A robot's wrist hangs between two cheeks. On one side a reducer holds it; for the other we need the pivot piece, which also lets a drive shaft into the wrist. Measure from the wrist centre, outward.

The wrist's flat side is at 30, with a 24 mm bore 13 deep. Gear grease behind it must stay in. The cheek holds a ball bearing 40 × 52 × 7, from 30.5 to 37.5. Its outer ring can slide, so your piece must place the inner one.

The 8 mm shaft turns in two sealed flanged bearings, 8 × 16 × 5 with flanges 18 × 1.1. They lie between a shaft collar at 22.9 and a pulley's boss, 10.4 across, at 38.5; the pulley itself, 23 across, starts at 39. A belt runs from 40.5 outward.

Allow 200 N across the pivot, swings included, and ±120° of travel. We build 800 a year.

It is a hollow stub that has to keep a pivot, a bore and a spigot concentric, so it is turned from C45, and the large bearing's seat is ground. On a 40 mm seat the 200 N hardly matters.

A 24 mm spigot centres it in the wrist and carries an O-ring groove for the grease; 2.8 mm of wall remains under the groove. The seat is 0.008 over 40 for a press fit, and a 1 mm lip at 37.5 places the inner ring.

The 16 mm bore runs straight through, with a shaft bearing's flange on each end. The outer flange lies in a recess, level with the end face.

Four M3 screws on a 32 circle hold it to the wrist. The belt passes close by, so their heads sink into wells 3.2 deep. The wells leave only 1 mm of wall to the bearing seat, its thinnest place.

CAD program (FreeCAD, mm):

```python
"""Trunnion."""

import math
import FreeCAD as App
import Part
from FreeCAD import Vector

CLEAR = {2: 2.4, 2.5: 2.9, 3: 3.4, 4: 4.5, 5: 5.5, 6: 6.6, 8: 9}
O_GROOVE_W = 2
O_GROOVE_H = 1.15
PILOT_PLAY = 0.02
BEARING_PRESS = 0.008


def polar(r, angle):
    return r * math.cos(math.radians(angle)), r * math.sin(math.radians(angle))


def ring(circle, count):
    """Evenly spaced places on a bolt circle; the first lies half a pitch off the x axis."""
    start = 180 / count
    return [polar(circle / 2, start + 360 * k / count) for k in range(count)]


WRIST_W = 60

TRUNNION_BEARING = (40, 52, 7)
TRUNNION_SPIGOT, TRUNNION_SCREWS = 24, ring(32, 4)


def lathe(points):
    profile = Part.makePolygon([Vector(r, 0, z) for r, z in points + points[:1]])
    return Part.Face(profile).revolve(Vector(0, 0, 0), Vector(0, 0, 1), 360)


BEARING_D = 16
BEARING_FLANGE = 18
BEARING_FLANGE_W = 1.1
BEARING_END = 38.5
BEARING_SEAT = BEARING_END - BEARING_FLANGE_W
MITRE_BACK = 20
MITRE_SHIM = 0.2
J6_SHAFT = (8.5, MITRE_BACK + MITRE_SHIM, 22.9)


def bearing_bore(start):
    r = (BEARING_D + PILOT_PLAY / 2) / 2
    return [(r + 0.3, BEARING_SEAT), (r, BEARING_SEAT - 0.3), (r, start + 0.3), (r + 0.3, start)]


def seal_groove(d, z):
    r, w = d / 2, O_GROOVE_W / 2
    return [(r, z - w), (r - O_GROOVE_H, z - w), (r - O_GROOVE_H, z + w), (r, z + w)]


TRUNNION_SEAL_Z = 27
TRUNNION_R, TRUNNION_WELL, TRUNNION_END = (TRUNNION_BEARING[0] + BEARING_PRESS) / 2, 3.2, J6_SHAFT[2] + BEARING_FLANGE_W
TRUNNION = [
    (TRUNNION_SPIGOT / 2 - 0.4, TRUNNION_END),
    (TRUNNION_SPIGOT / 2, TRUNNION_END + 0.4),
    *seal_groove(TRUNNION_SPIGOT, TRUNNION_SEAL_Z),
    (TRUNNION_SPIGOT / 2, WRIST_W / 2),
    (TRUNNION_R - 0.4, WRIST_W / 2),
    (TRUNNION_R, WRIST_W / 2 + 0.4),
    (TRUNNION_R, BEARING_END - 1),
    (TRUNNION_R + 1.3, BEARING_END - 1),
    (TRUNNION_R + 1.3, BEARING_END),
    (BEARING_FLANGE / 2 + 0.2, BEARING_END),
    (BEARING_FLANGE / 2 + 0.2, BEARING_SEAT),
    *bearing_bore(TRUNNION_END),
]
# diameter and depth from the bearing end
TRUNNION_HOLES = [(6, TRUNNION_WELL), (CLEAR[3], BEARING_END - WRIST_W / 2 + 0.5)]

trunnion = lathe(TRUNNION)
for d, depth in TRUNNION_HOLES:
    holes = [Part.makeCylinder(d / 2, depth + 1, Vector(x, y, BEARING_END - depth)) for x, y in TRUNNION_SCREWS]
    trunnion = trunnion.cut(holes)

result = trunnion
Part.show(result)
```
